The moving table of a linear axis needs an end cover that keeps chips out and wipes the cover strip; 2,000 a year, from a mould with one slide at most. The table's end face (y 0) is 39.5 mm wide, from z 40.7 to 52, with M3 threads 4.2 mm deep at x ±16, z 48.6. The strip, 23 mm wide, leaves the face near z 47 and lies flat at z 39.8 from y 27. A felt block, 23 x 4.5 x 4 mm, must press on it at y 25. Two loose pieces need holding: a slide plate at z 47.5 to 49 that ends at the face, and a strip guide with ears 28 mm wide, 2 mm thick, up to z 43.8. The profile's top is at z 40. At the end of the stroke a fixed clamp stands at y 35.9. The screws are driven along y.

The cap is a hollow wedge, moulded in PA6-GF30, which is stiff enough for 1.6 mm walls. It is 29 mm long, narrows from 39.5 to 32 mm and slopes down to the nose, so chips slide off. That leaves 6.9 mm to the clamp.

A flange 2.5 mm thick takes the two M3 screws. Scoops in both flanks, 4.9 mm above the underside, give the driver a straight way to them. Between each scoop and the strip's channel the wall thins to 1.1 mm near its top, within 12 mm of the table; the screws clamp only the flange, so this wall carries little more than the felt's push.

Inside, a channel 23.8 mm wide lets the strip climb. A pocket holds the felt and squeezes it from 4 to 3.4 mm, which presses the strip back on its seat; ribs back the felt. A lintel at the face stops the slide plate from leaving its tunnel, and notches trap the guide's ears.

All hollows open downward with 1° of draft, so the core pulls straight out. Only the face on the table and its screw holes need the slide. The underside clears the profile by 0.7 mm.

The part in FreeCAD (millimetres):

```python
"""Carriage cap."""

import math
import FreeCAD as App
import Part
from FreeCAD import Vector

CARRIAGE_L = 150
M3_CLOSE = 3.2
STRIP_Z = 39.8
TABLE_W = 39.5
TABLE_L = 92
TABLE_Z = 40.7
TABLE_R = 1.5
TUNNEL_H = 3
TUNNEL_Z = 46
STRIP_W, STRIP_T = 23, 0.1
LINER_T = 1.5
LINER_Z = TUNNEL_Z + TUNNEL_H - LINER_T
GUIDE_Z = 42.3
EAR = (28, 2, 1.5)
WIPER_L, WIPER_T, WIPER_R, WIPER_Y, WIPER_SQUEEZE = 4.5, 4, 0.5, 25, 0.6
CAP_L = (CARRIAGE_L - TABLE_L) / 2
CAP_H, CAP_MID_H, CAP_NOSE_H = 11.1, 9, 4
CAP_NOSE_W, CAP_NOSE_R, CAP_EDGE_R, CAP_FLANGE = 32, 5, 0.8, 2.5
SCOOP_X, SCOOP_H, SCOOP_R = 12.9, 4.9, 3
CAP_SCREW_X = 16
CAP_SCREW_Z = 48.6
CAP_WALL, CAP_RIB, RIB_LIFT, CAP_PLAY, CHANNEL_W, DRAFT = 1.6, 1.2, 1, 0.2, 23.8, 1


def outline(points, radii, inset=0, z=0):
    """A convex polygon, counterclockwise, with its sides moved in by inset and a radius at each corner."""
    corners = []
    for i, (x, y) in enumerate(points):
        p = Vector(x, y, z)
        before = Vector(points[i - 1][0], points[i - 1][1], z)
        after = Vector(points[(i + 1) % len(points)][0], points[(i + 1) % len(points)][1], z)
        a, b = (p - before).normalize(), (after - p).normalize()
        na, nb = Vector(-a.y, a.x, 0), Vector(-b.y, b.x, 0)
        p = p + (na + nb) * (inset / (1 + na.dot(nb)))
        r = radii[i] - inset if radii[i] else 0
        t = r * math.tan(a.getAngle(b) / 2)
        start, end = p - a * t, p + b * t
        middle = start + na * r - (na + nb).normalize() * r
        corners.append((r, start, middle, end))
    edges = []
    for i, (r, start, middle, end) in enumerate(corners):
        if r:
            edges.append(Part.Arc(start, middle, end).toShape())
        edges.append(Part.LineSegment(end, corners[(i + 1) % len(corners)][1]).toShape())
    return Part.Wire(edges)


def drafted(points, radii, height, z=0, draft=DRAFT):
    """A prism on the outline that narrows upwards by the draft angle."""
    inset = height * math.tan(math.radians(draft))
    return Part.makeLoft([outline(points, radii, 0, z), outline(points, radii, inset, z + height)], True, True)


def rectangle(width, y_min, y_max, x=0):
    return [(x - width / 2, y_min), (x + width / 2, y_min), (x + width / 2, y_max), (x - width / 2, y_max)]


CAP_SCREWS = [(-CAP_SCREW_X, CAP_SCREW_Z), (CAP_SCREW_X, CAP_SCREW_Z)]


def cap_wedge():
    """The cap before its scoops: a tapered plan under a curved ramp. Its face on the carriage is y = 0, its underside z = 0."""
    plan = [(-TABLE_W / 2, -1), (TABLE_W / 2, -1), (CAP_NOSE_W / 2, CAP_L), (-CAP_NOSE_W / 2, CAP_L)]
    return drafted(plan, [0, 0, CAP_NOSE_R, CAP_NOSE_R], CAP_H + 1).common(ramp(0))


def ramp(under):
    """The cap's side view, lowered by under, right across the cap."""
    x = -TABLE_W
    top = Vector(x, 0, CAP_H - under)
    nose = Vector(x, CAP_L + 1, CAP_NOSE_H - under)
    arc = Part.Arc(top, Vector(x, CAP_L / 2, CAP_MID_H - under), nose).toShape()
    lines = Part.makePolygon([nose, Vector(x, CAP_L + 1, 0), Vector(x, 0, 0), top])
    return Part.Face(Part.Wire([arc] + lines.Edges)).extrude(Vector(2 * TABLE_W, 0, 0))


def cap_outside():
    flange = cap_wedge()
    flange = flange.makeFillet(TABLE_R, [e for e in flange.Edges if e.BoundBox.ZMin > 1 and e.CenterOfMass.y > 1])
    flange = flange.common(Part.makeBox(2 * TABLE_W, CAP_FLANGE + 1, CAP_H + 2, Vector(-TABLE_W, -1, -1)))

    # the driver's way to each screw
    points = [(SCOOP_X, SCOOP_H), (TABLE_W, SCOOP_H), (TABLE_W, SCOOP_H + CAP_H), (SCOOP_X - CAP_H * math.tan(math.radians(DRAFT)), SCOOP_H + CAP_H)]
    face = Part.Face(outline(points, [SCOOP_R, 0, 0, 0]))
    face.rotate(Vector(0, 0, 0), Vector(1, 0, 0), 90)
    scoop = face.extrude(Vector(0, CAP_L, 0))
    body = cap_wedge().cut(scoop).cut(scoop.mirror(Vector(0, 0, 0), Vector(1, 0, 0)))

    # the ramp's two ridges, and on round the nose
    body = body.makeFillet(CAP_EDGE_R, [e for e in body.Edges if isinstance(e.Curve, Part.Ellipse)])
    sides = [
        e for e in body.Edges
        if abs(e.CenterOfMass.z - SCOOP_H) < 0.01 and abs(e.CenterOfMass.x) > 17 and e.CenterOfMass.y > 1
    ]
    body = body.makeFillet(CAP_EDGE_R, sides)
    return body.fuse(flange).removeSplitter()


WIPER_Z = STRIP_Z + STRIP_T


def cap_room():
    """What is hollow under the cap: the strip's channel, the wiper's pocket, notches for the guide's ears and a pocket in each skirt."""
    channel_end = WIPER_Y - WIPER_L / 2 - CAP_PLAY / 2 - CAP_RIB
    skirt = lambda y: TABLE_W / 2 - (TABLE_W - CAP_NOSE_W) / 2 * (y + 1) / (CAP_L + 1) - CAP_WALL
    near, inner = CAP_FLANGE + CAP_WALL, CHANNEL_W / 2 + CAP_RIB
    sharp, rounded = [0] * 4, [CAP_EDGE_R] * 4

    room = drafted(rectangle(CHANNEL_W, channel_end - CAP_L, channel_end), rounded, CAP_H)
    # a lintel keeps the liner in the tunnel
    room = room.cut(drafted(rectangle(TABLE_W, -CAP_RIB, CAP_RIB), sharp, CAP_H, LINER_Z + CAP_PLAY - TABLE_Z, -DRAFT))
    ears = drafted(
        rectangle(EAR[0] + 2 * CAP_PLAY, -EAR[1] - CAP_PLAY, EAR[1] + CAP_PLAY),
        sharp,
        GUIDE_Z + EAR[2] + CAP_PLAY - TABLE_Z,
    )
    # cored out between the ribs that back the wiper
    cores = [
        drafted(rectangle(STRIP_W / 3 - CAP_RIB, WIPER_Y - WIPER_L / 2, WIPER_Y, x), rounded, CAP_H)
        for x in (-STRIP_W / 3, 0, STRIP_W / 3)
    ]
    room = room.multiFuse([ears] + cores).removeSplitter().common(ramp(CAP_WALL))

    wiper = drafted(
        rectangle(STRIP_W + CAP_PLAY, WIPER_Y - (WIPER_L + CAP_PLAY) / 2, WIPER_Y + (WIPER_L + CAP_PLAY) / 2),
        [WIPER_R] * 4,
        WIPER_Z + WIPER_T - WIPER_SQUEEZE - TABLE_Z,
    )
    # the rib behind the wiper clears a taut strip
    strip = drafted(rectangle(STRIP_W + CAP_PLAY, WIPER_Y - WIPER_L, WIPER_Y), sharp, RIB_LIFT)
    pocket = drafted(
        [(inner, near), (skirt(near), near), (skirt(WIPER_Y), WIPER_Y), (inner, WIPER_Y)],
        rounded,
        SCOOP_H - CAP_WALL,
    )
    pockets = [pocket, pocket.mirror(Vector(0, 0, 0), Vector(1, 0, 0))]
    return room.multiFuse([wiper, strip] + pockets).removeSplitter()


def cap_holes():
    return [
        Part.makeCylinder(M3_CLOSE / 2, CAP_FLANGE, Vector(x, 0, z - TABLE_Z), Vector(0, 1, 0))
        for x, z in CAP_SCREWS
    ]


cap = cap_outside().cut(cap_room())
for hole in cap_holes():
    cap = cap.cut(hole)

result = cap.removeSplitter()
Part.show(result)
```
